- Running surface for a small grease seal on a wrist drive shaft, which also sets the distance from bearing to pulley.
- Datum: the bearing's outer face, z outward along the shaft.
- Shaft: 8 mm, plain, up to 4,300 rpm.
- Bearing inner ring: its face ends at 11.5 mm diameter; a fixed shield begins beyond.
- Seal 12 x 22 x 4 mm, already in place at z = 2 to 6 when this piece is pushed in from outside.
- The pulley's face is at z = 7.
- Grease on one side and a dry toothed belt on the other; none may creep along the shaft.
- 800 a year.

At 4,300 rpm a 12 mm surface passes the lip at π x 0.012 x 4,300 / 60 = 2.7 m/s, with dust about. Soft steel would soon wear a groove, so I turn the ring from 42CrMo4, harden it to 52 HRC and grind the outside.

It is 7 mm long, which fills the space between bearing and pulley. The bore is 8.02 mm: it slides onto the shaft and leaves a thin gap for retaining compound, which holds the ring and stops grease from creeping under it.

The inner end is a cone, from 10 mm up to the full 12 over 1.8 mm. It opens the lip as the ring goes in, and it ends just before the seal begins. Its small end also bears on the bearing's inner ring alone and stays off the shield.

The model, in CadQuery:

```python
"""Pulley spacer. The hardened track of a pivot's seal."""

import cadquery as cq

COVER_SEAT = 94
PIVOT_BEARING = (8, 19, 6)
PIVOT_SPACER = 10
PIVOT_SHOULDER = 65
PIVOT_SEAL = (12, 22, 4)

SPACER_AT = PIVOT_SHOULDER + 2 * PIVOT_BEARING[2] + PIVOT_SPACER
SPACER_LENGTH = COVER_SEAT - SPACER_AT

outside = PIVOT_SEAL[0] / 2
inside = 8.02 / 2
chamfer = 0.3
lead = ((PIVOT_SEAL[0] - 2) / 2, 1.8)  # radius at the end face, length

# Half the section, as (radius, z)
result = (
    cq.Workplane("XZ")
    .polyline([
        (lead[0], 0),
        (outside, lead[1]),
        (outside, SPACER_LENGTH - chamfer),
        (outside - chamfer, SPACER_LENGTH),
        (inside + chamfer, SPACER_LENGTH),
        (inside, SPACER_LENGTH - chamfer),
        (inside, chamfer),
        (inside + chamfer, 0),
    ])
    .close()
    .revolve(360, (0, 0, 0), (0, 1, 0))
)
```
